The forearm of an operating-room robot is covered by two shells that meet on its upright middle plane, and this is the right one, 120 a year. Along the forearm from the elbow axis, the elbow's cover ends at 429 mm, where its outline runs from about 245 mm below that axis to 112 mm above. A collar of 216 mm diameter, turning with the wrist, begins at 921 mm. Inside lie a tube of 224 mm, a gear case of 240 mm from 702 to 835 mm, and a reducer flange of 230 mm just beyond. All are centred 41 mm below the elbow axis. Two M6 spacers end 137 mm to the right of the middle plane, at 480 and 630 mm, level with the tube's centre. The shell is wiped with disinfectant, must be flame-rated, and has to come off sideways.

The shell must join a tall elbow outline to a round, turning collar, so it tapers along its length. Forming it from ABS sheet gives that shape with a 3 mm wall and no joints to clean. Parted on the middle plane, it is drawn sideways, and it comes off the robot the same way.

Its side lies 140 mm from the middle plane. That clears the tube by 25 mm. Gear case and reducer flange come within a few millimetres, where the shell already rounds in. Toward the wrist it closes further, so its mouth is smaller than the collar and the collar hides it.

The ends are cut square at 430 and 918 mm, which leaves 1 mm to the fixed elbow cover and 3 mm to the turning collar. The two screws sit in the flat of the side, where the shell rests square on its spacers.

CAD program (FreeCAD, mm):

```python
"""Right sleeve."""

import math
import FreeCAD as App
import Part
from FreeCAD import Vector

A4_DROP = 41
WALL = 3
FAR = 3000
FULL = math.inf
RIM_GAP = 0.12  # a trimmed rim stands clear of what it meets


def blended(corners, blends, closed):
    """Start and middle of each straight and each blend along a chain of corners."""
    def reach(i, j):
        way, a, b = corners[j] - corners[i], blends[i], blends[j]
        if a == FULL:
            return corners[i] + way * (1 - min(b / way.Length, 0.5))
        return corners[i] + way * min(a / way.Length, 0.5 if b == FULL else 0.48)

    count, out = len(corners), []
    if not closed and blends[1] != FULL:
        out += [corners[0], (corners[0] + reach(1, 0)) * 0.5]
    for i in range(count) if closed else range(1, count - 1):
        j = (i + 1) % count
        a, b = reach(i, i - 1), reach(i, j)
        out += [a, (a + corners[i] * 2 + b) * 0.25]
        if not closed and j == count - 1:
            out.append(b)
        elif FULL not in (blends[i], blends[j]):
            out += [b, (b + reach(j, i)) * 0.5]
    return out


def poles(line):
    """Bezier poles of the parabolas through a line of starts and middles."""
    return [p * 2 - (line[k - 1] + line[(k + 1) % len(line)]) * 0.5 if k % 2 else p for k, p in enumerate(line)]


def tangents(line, closed):
    hull, last = poles(line), len(line) - 1
    pairs = [(k - 1, (k + 1) % len(line)) if closed else (max(k - 1, 0), min(k + 1, last)) for k in range(len(line))]
    return [((hull[b] - hull[k]).normalize() if b != k else Vector()) + ((hull[k] - hull[a]).normalize() if a != k else Vector())
            if k % 2 == 0 else hull[b] - hull[a] for k, (a, b) in enumerate(pairs)]


def bezier_face(net):
    surface = Part.BezierSurface()
    surface.increase(2, 2)
    for i, row in enumerate(net, 1):
        for j, p in enumerate(row, 1):
            surface.setPole(i, j, p)
    return surface.toShape()


def bezier_edge(points):
    curve = Part.BezierCurve()
    curve.setPoles(points)
    return curve.toShape()


def skin(cage, wall=0.0, past=0.0):
    """Faces and rim of a cage's surface, or of the surface one wall inside it, run on past the rim."""
    rings, rise = cage
    rows = [blended([Vector(*p[:3]) for p in ring], [p[3] for p in ring], True) for ring in rings]
    columns = [blended(list(column), [0, *rise, 0], False) for column in zip(*rows)]
    rows = [list(row) for row in zip(*columns)]
    start = rows[0][0]
    turn = sum((a.cross(b) for a, b in zip(rows[0], rows[0][1:] + [start])), Vector()).normalize()
    side = math.copysign(1, turn.dot(rows[-1][0] - start))
    up, ups = turn * side, [tangents(column, False) for column in columns]
    rows = [[p - way.cross(ups[j][i]).normalize() * (wall * side) for j, (p, way) in enumerate(zip(row, tangents(row, True)))]
            for i, row in enumerate(rows)]
    slides = [ups[j][0] * ((up.dot(start - p) - past) / up.dot(ups[j][0])) for j, p in enumerate(rows[0])]
    rows[0] = [p + s for p, s in zip(rows[0], slides)]
    rows[1] = [p + s * 0.25 for p, s in zip(rows[1], slides)]
    net = [[*row, row[0]] for row in zip(*(poles(column) for column in zip(*map(poles, rows))))]
    steps = range(0, len(net[0]) - 1, 2)
    faces = [bezier_face([row[j:j + 3] for row in net[i:i + 3]]) for i in range(0, len(net) - 1, 2) for j in steps]
    rim, crown = (Part.Wire([bezier_edge(row[j:j + 3]) for j in steps]) for row in (net[0], net[-1]))
    return faces + [Part.Face(crown)], rim


def shell(cage, wall):
    """The cage's surface with one even wall, open at the rim."""
    (outside, rim), (inside, mouth) = skin(cage, 0, -RIM_GAP), skin(cage, wall, -RIM_GAP)
    edge = Part.makeFace([rim, mouth], "Part::FaceMakerBullseye").Faces
    sewn = Part.makeCompound(outside + inside + edge)
    sewn.sewShape()
    return Part.Solid(sewn.Shells[0])


def inset(outline, by):
    """A flat outline (u, v, blend) with each side moved in."""
    pts = [Vector(p[0], p[1], 0) for p in outline]
    sides = [(b - a).normalize() for a, b in zip(pts, pts[1:] + pts[:1])]
    hand = math.copysign(1, sum(a.cross(b).z for a, b in zip(pts, pts[1:] + pts[:1])))
    out = []
    for k, (p, corner) in enumerate(zip(pts, outline)):
        a, b = sides[k - 1], sides[k]
        bend = a.cross(b).z * hand
        q = p + (b - a) * (by / bend)
        out.append((q.x, q.y, max(corner[2] - by * bend / (1 + a.dot(b)), 8)))
    return out


def ring_y(outline, y):
    return [(x, y, z, blend) for x, z, blend in outline]


CLEAR = {3: 3.4, 4: 4.5, 5: 5.5, 6: 6.6, 8: 9, 10: 11, 12: 13.5, 16: 17.5, 20: 22, 24: 25}  # ISO 273

SLEEVE_SIDE = 140
SLEEVE_X = (430, 918)


def sleeve_cage():
    rim = [(330, -260, 20), (895, -178, 40), (950, -95, 20), (950, 13, 20), (895, 96, 40), (330, 116, 20)]
    side = [(340, -252, 20), (880, -173, 40), (932, -92, 20), (932, 10, 20), (880, 91, 40), (340, 109, 20)]
    flat = [(400, -140, 10), (760, -85, 10), (790, -55, 8), (790, -27, 8), (760, 3, 10), (400, 20, 10)]
    depth = [SLEEVE_SIDE + 6, SLEEVE_SIDE - 10, 100, 100, SLEEVE_SIDE - 10, SLEEVE_SIDE + 6]
    return [ring_y(rim, 0), [(x, -min(y, SLEEVE_SIDE), z, b) for (x, z, b), y in zip(side, depth)], ring_y(flat, -SLEEVE_SIDE), ring_y(inset(flat, 8), -SLEEVE_SIDE)], [75, FULL]


sleeve = shell(sleeve_cage(), WALL)
sleeve = sleeve.common(Part.makeBox(SLEEVE_X[1] - SLEEVE_X[0], 2 * FAR, 2 * FAR, Vector(SLEEVE_X[0], -FAR, -FAR)))

# The through holes of the M6 side screws
holes = [Part.makeCylinder(CLEAR[6] / 2, WALL + 2, Vector(x, -(SLEEVE_SIDE - WALL - 1), -A4_DROP), Vector(0, -1, 0))
         for x in (480, 630)]

result = sleeve.cut(holes)
Part.show(result)
```
